This hinge pin joins a toy robot's legs to its base and carries two small wheels. It goes in from the right, in one push, and must stay in.

Along the pin, in mm to each side of the toy's middle:
- base: inner walls at 24.1 to 25.7; hollow sills from 31.9 to 38.6, with walls 1.6 thick
- leg cheeks, which swing 90°: 26 to 27.7, holes 2.1
- wheels: 28 to 31.5, bores 2.2

The holes in the base are 2.1 on the right and 1.97 on the left, all on one line. The base is ABS.

Load: a 5 N push at the robot's neck, with the pull of its lifting stay, puts about 19 N on the hinge, shared by both cheeks.

Greased, indoors. 200,000 a year.

One pin from side to side keeps both ankles on one line, so I make it 77 mm long. Its head seats on the right sill, and its point ends 0.2 mm inside the left sill's outer face.

The holes call for 2 mm wire. Each cheek brings 9.5 N, 1.15 mm from the inner wall on a span of 6.2 mm. The bending moment is 9.5 × 1.15 × 5.05 / 6.2 = 8.9 N mm, and the stress 8.9 / 0.785 = 11 MPa. Soft heading steel is ample, with nickel against rust.

The head, 3.2 mm across and 0.7 high, is upset from the wire, so there is no second piece. At the other end the pin is knurled only where it lies in the left sill, which keeps the journals of legs and wheels smooth. The sill is hollow, so the knurl bites only in its two walls, over 1.6 and 0.9 mm. A plain end would be just 0.03 mm thicker than its hole, too little to rely on in a moulded wall. So twelve straight ridges, 2.05 mm across, run from 70.5 to 76.5 mm below the head: they bite 0.04 mm deep, and still pass the 2.1 holes. The pin must then be pressed through the left inner wall too, whose hole is 1.97; the ridges open it to 2.05 at most, still closer round the shank than the 2.1 on the right. It has to find several holes on its way, so the point is tapered by 0.45 mm.

The model, in FreeCAD:

```python
"""Ankle pin, knurled at its left end. z = 0 lies under the head, 38.6 to the right of the toy's middle; -z points left."""

import FreeCAD as App
import Part
from FreeCAD import Vector

PIN = 2  # wire of all round pins and shafts
PIN_HEAD, PIN_HEAD_H, PIN_POINT, LONG_POINT = 3.2, 0.7, 0.25, 0.45  # a pin that goes through several eyes has the long point
ANKLE_PIN = 77
KNURL, KNURL_D, RIDGES, RIDGE_W = (70.5, 76.5), 2.05, 12, 0.1  # from and to below the head, in the left sill; across the ridges


def pin_section(length, headed=True, point=PIN_POINT):
    """Half section (r, z) of a pin whose shank runs from z = 0 down to its point."""
    r = PIN / 2
    top = [
        (0, PIN_HEAD_H), (PIN_HEAD / 2 - 0.2, PIN_HEAD_H), (PIN_HEAD / 2, PIN_HEAD_H - 0.2), (PIN_HEAD / 2, 0), (r, 0)
    ] if headed else [(0, 0), (r - PIN_POINT, 0), (r, -PIN_POINT)]
    return [*top, (r, point - length), (r - point, -length), (0, -length)]


section = pin_section(ANKLE_PIN, point=LONG_POINT)

profile = Part.makePolygon([Vector(r, 0, z) for r, z in [*section, section[0]]])
piece = Part.Face(profile).revolve(Vector(0, 0, 0), Vector(0, 0, 1), 360)

# ridges of the knurl, rolled up from the wire
ridge_h = KNURL_D - PIN
ridge = Part.makeBox(
    ridge_h, RIDGE_W, KNURL[1] - KNURL[0],
    Vector(PIN / 2 - ridge_h / 2, -RIDGE_W / 2, -KNURL[1]),
)
ridges = [
    ridge.rotated(Vector(0, 0, 0), Vector(0, 0, 1), (180 + 360 * i) / RIDGES)
    for i in range(RIDGES)
]

result = piece.multiFuse(ridges).removeSplitter()
Part.show(result)
```
